Two crossed steel levers of a pair of garden shears turn on this bolt, which also holds them together. All positions are measured down from the upper lever's outer face.

- 0 to 3.5 mm: upper lever, with a square hole of 8.2 mm, corner radius 1 mm. The bolt must turn with this lever.
- 8.9 to 12.4 mm: lower lever, with a round 8.2 mm hole. It swings on the bolt at every stroke.
- 12.4 to 17.7 mm: a washer, two disc springs (bore 8.2 mm, from 14.0 to 16.1 mm) and a second washer.
- From 17.7 mm: an M8 lock nut 9.2 mm high.
- The flat seat round the square hole reaches up to 9.6 mm to the side of the axis.
- Clamp load about 800 N; up to 1.3 kN sideways between the levers.
- Outdoors, greased, wet at times.
- Our header gathers a head of at most 2.5 wire diameters.
- 50,000 a year.

The lower lever must never rub on a thread, so the plain 8 mm shoulder runs 15.7 mm down: right through that lever and nearly all of the spring pair. The M8 thread begins at 17.1 mm, just before the nut. At 30 mm long, the bolt shows 3.1 mm beyond the nut, so the locking ring is fully engaged.

A square neck, 8 mm across and 3 mm long, sits in the upper lever's hole and keeps the bolt from turning with the nut.

The head is 20 mm across, the most that 8 mm wire allows, and it covers the sides of the seat. With its low dome, it is 4 mm high.

If the bolt alone took the 1.3 kN between the levers' mid-planes, 8.9 mm apart, it would see 1,300 × 8.9 / 50.3 = 230 MPa. Boron steel 23MnB4, cold headed, thread rolled and hardened to class 10.9, carries that easily. Zinc plating is for the wet.

The model, in FreeCAD:

```python
"""Pivot bolt."""

import math
import FreeCAD as App
import Part
from FreeCAD import Vector

SQUARE_R = 1
BOLT_HEAD_D, BOLT_RIM, BOLT_HEAD_H, RIM_R = 20, 1.5, 4, 0.5
BOLT_D, BOLT_PITCH, BOLT_L, NECK_L = 8, 1.25, 30, 3
PLAIN_L, RUN_OUT, ROLL_D = 15.7, 1.4, BOLT_D - 0.65 * BOLT_PITCH  # the shoulder carries the lower blade and both springs


def bolt_profile():
    """Thread, run-out, plain shoulder and domed head, in radius and height."""
    r, root, rim, thread = BOLT_D / 2, ROLL_D / 2, BOLT_HEAD_D / 2, -PLAIN_L - RUN_OUT
    dome_h = BOLT_HEAD_H - BOLT_RIM
    dome_r = (rim**2 + dome_h**2) / (2 * dome_h)
    dome_mid = Vector(rim / 2, 0, BOLT_HEAD_H - dome_r + math.sqrt(dome_r**2 - (rim / 2) ** 2))
    points = [Vector(x, 0, z) for x, z in [
        (0, BOLT_HEAD_H), (0, -BOLT_L), (r, -BOLT_L), (r, thread), (root, thread),
        (root, root - r - PLAIN_L), (r, -PLAIN_L), (r, 0), (rim, 0), (rim, BOLT_RIM),
    ]]
    dome = Part.Arc(points[-1], dome_mid, points[0]).toShape()
    return Part.Face(Part.Wire(Part.makePolygon(points).Edges + [dome]))


neck = Part.makeBox(BOLT_D, BOLT_D, NECK_L, Vector(-BOLT_D / 2, -BOLT_D / 2, -NECK_L))
neck = neck.makeFillet(SQUARE_R, [e for e in neck.Edges if e.BoundBox.ZLength > NECK_L / 2])

bolt = bolt_profile().revolve(Vector(0, 0, 0), Vector(0, 0, 1), 360)
rim_edges = [
    e for e in bolt.Edges
    if not e.Degenerated
    and isinstance(e.Curve, Part.Circle)
    and abs(e.Curve.Radius - BOLT_HEAD_D / 2) < 1e-4
]
bolt = bolt.makeFillet(RIM_R, rim_edges).fuse(neck).removeSplitter()

result = bolt
Part.show(result)
```
